A cleaning robot's roller is closed in by an end plate. A pin on that plate enters the housing, where a sliding catch holds it until a fingernail lifts the catch. Heights and sideways positions count from the pin's axis, seen from outside. Depth counts outward from a steel plate.

1. The pin is 6 mm thick, with a neck of 3.5 mm at depth 0 to 2.9.
2. The catch holds against a 50 N tug outward. Raised by 3 mm, it frees the pin.
3. It runs between the steel plate and a cover whose inner face is at depth 8 and outer face at depth 10. Ribs guide it at 11.9 left and 5.8 right.
4. The cover's window is 9.4 wide, from height 15 to 34.
5. A spring 5 mm across stands 9 to the left, under a ceiling at height 37. It gives 3.6 N at a length of 25.
6. It gets wet, and nobody will grease it.
7. 2,000 a year.

Acetal slides dry on steel and plastic and takes up little water, so the catch is moulded in it as one piece.

The tip is 8 mm wide and 2.4 mm thick, to enter the 2.9 mm neck. It ends 1.85 mm above the pin's axis, just clear of the neck, and so laps the pin's shoulder by 1.15 mm. A lift of 3 mm clears the shoulder by 1.85 mm. A tug of 50 N acts about 2.6 mm below the body: 130 N mm on a section modulus of 7.7 mm³ is 17 MPa, which acetal bears easily.

The body is 11 mm wide and runs beside the right-hand rib. A lug reaches left under the spring, with its top at height 12, which gives the spring its 25 mm. The button is 9 mm wide and 15.9 mm high, so the window leaves it 3.1 mm of travel. It ends flush with the cover, and four shallow grooves give a fingernail its hold. The body is hollowed from behind.

The part in CadQuery (millimetres):

```python
"""Catch. x = 0 is its middle, right above the pin's axis, which lies at y = 42; z is the depth from the steel plate. Its tip drops into the pin's neck."""

import math
import cadquery as cq

THIN = 2  # small mouldings
DRAFT = 0.6  # tall walls
CAP_DEPTH = 10
CAP_Z = (37, 81)
CATCH_X, CATCH_W, CATCH_Z, CATCH_TRAVEL = 19.5, 9, (57, 76), 3
CATCH_SPRING_X, CATCH_SPRING_Z = 10.5, (54, CAP_Z[1] - THIN)
LATCH_AT = (CATCH_X, 42)
LATCH_NECK = (3.5, 8.6, 11.5)


def rect(x0, x1, y0, y1, r=0):
    sketch = cq.Sketch().push([((x0 + x1) / 2, (y0 + y1) / 2)]).rect(x1 - x0, y1 - y0).reset()
    return sketch.vertices().fillet(r).reset() if r else sketch


def prism(sketch, z0, z1, taper=0):
    """The sketch extruded from z0 up to z1. It narrows toward z1 by the taper, and has its true size at z0."""
    return cq.Workplane("XY", origin=(0, 0, z0)).placeSketch(sketch).extrude(z1 - z0, taper=taper)


(low, high), half, back, front = CATCH_Z, CATCH_W / 2, 0.2, CAP_DEPTH - THIN - 0.2
top, foot, lug = high - CATCH_TRAVEL, LATCH_AT[1] + 5, CATCH_SPRING_Z[0]

# the lug has its true size at CAP_DEPTH / 2 - 1, so it is wider at the back
grow = (CAP_DEPTH / 2 - 1 - back) * math.tan(math.radians(DRAFT))
lug_outline = rect(
    CATCH_SPRING_X - CATCH_X - 2.5 - grow, -half + grow, lug - THIN - grow, lug + grow
)

catch = (
    prism(rect(-half - 1, half + 1, foot, top, 1), back, front, DRAFT)
    .union(prism(lug_outline, back, front - 1, DRAFT))
    .union(prism(rect(-half, half, low, top - 0.1, 0.6), front, CAP_DEPTH))
    .union(prism(rect(-4, 4, LATCH_AT[1] + LATCH_NECK[0] / 2 + 0.1, foot + 1), back, back + 2.4))
    .cut(prism(rect(0.8 - half, half - 0.8, foot + THIN, top - THIN, 0.5), back, front - 1.6, DRAFT))
)

# grip for a fingernail
grip = (
    cq.Workplane("XY", origin=(0, 0, CAP_DEPTH))
    .pushPoints([(0, low + 3.5 + 3 * k) for k in range(4)])
    .rect(CATCH_W - 3, 1.2)
    .extrude(-0.5)
)

result = catch.cut(grip)
```
